Each station of an inspection turret spins one container at up to 3,000 rpm and then stops it. This is the station's rotating axle. Heights are from the lower face of the lower bearing.

- Two 608 bearings (8 mm bore, 7 mm wide) sit one on the other from 0 to 14.
- A container platform with an M6 thread screws on from above. It seats on the upper inner ring at 14, and its top is at 22; nothing may stand above that.
- Below the bearings the axle passes a 17 mm hole, from −6 to 0.
- A belt 8 mm wide drives it by friction between −28 and −20. A brake shoe presses on it with 24 N from −22 downward. Both touch a 24 mm circle.
- A plate lies at −37; keep 3 mm away.
- Platform and axle must be held from turning for assembly.
- Liquid may drip on it.
- 480 a year.

Pulley, shaft and thread are one piece, turned from 303 bar in two chuckings; at 480 a year, free-cutting stainless keeps the lathe time down.

The pulley is 24 mm across and 20 mm high, from −33 to −13. It takes belt and shoe and stays 4 mm off the plate. An 11 mm neck passes the 17 mm hole and ends in a shoulder under the lower inner ring.

The 8 mm journal is 13.5 mm long, half a millimetre short of the two bearings, so the platform clamps the inner rings and not the shaft. A 2 mm relief and 6 mm of M6 thread follow, ending at 21.5.

The brake loads it most: 24 N about 28 mm below the journal's start gives 660 N mm, or 13 MPa in the 8 mm section. Two 2.5 mm holes, 17 mm apart in the pulley's underside, take a pin spanner.

CAD program (CadQuery, mm):

```python
"""Spindle."""

import cadquery as cq

B608_BORE, B608_WIDTH = 8, 7
LEAD = 0.5  # lead-in chamfer
RELIEF = 2  # width of a thread's relief
TRACK_Z = 925
PLATFORM_Z = TRACK_Z
RING_T = 8
DISC_TOP = PLATFORM_Z - RING_T
SPINDLE_Z = DISC_TOP - 2 * B608_WIDTH
WHORL_D, WHORL_Z, NECK_D, SPINDLE_THREAD = 24, (870, 890), 11, 6  # the spindle's pulley
SPANNER_HOLE, SPANNER_CENTRES = 2.5, 17  # for a pin spanner, in platform and whorl
BOTH = (-1, 1)


def drilled(d, z0, z1):
    """A blind hole that ends in the drill's point under z0."""
    return (
        cq.Workplane("XZ")
        .polyline([(0, z0 - 0.3 * d), (d / 2, z0), (d / 2, z1), (0, z1)])
        .close()
        .revolve(360, (0, 0), (0, 1))
    )


low, high, journal = WHORL_Z[0] - SPINDLE_Z, WHORL_Z[1] - SPINDLE_Z, 2 * B608_WIDTH - 0.5
top, core = PLATFORM_Z - SPINDLE_Z - 0.5, SPINDLE_THREAD - 1.6

piece = (
    cq.Workplane("XZ")
    .polyline([
        (0, low),
        (WHORL_D / 2 - 1, low),
        (WHORL_D / 2, low + 1),
        (WHORL_D / 2, high - 1),
        (WHORL_D / 2 - 1, high),
        (NECK_D / 2, high),
        (NECK_D / 2, 0),
        (B608_BORE / 2, 0),
        (B608_BORE / 2, journal - LEAD),
        (B608_BORE / 2 - LEAD, journal),
        (core / 2, journal),
        (core / 2, journal + RELIEF),
        (SPINDLE_THREAD / 2, journal + RELIEF),
        (SPINDLE_THREAD / 2, top - 0.7),
        (SPINDLE_THREAD / 2 - 0.7, top),
        (0, top),
    ])
    .close()
    .revolve(360, (0, 0), (0, 1))
)

spanner_hole = drilled(SPANNER_HOLE, -2, 0).rotate((0, 0, 0), (1, 0, 0), 180)
for s in BOTH:
    piece = piece.cut(spanner_hole.translate((s * SPANNER_CENTRES / 2, 0, low)))

result = piece
```
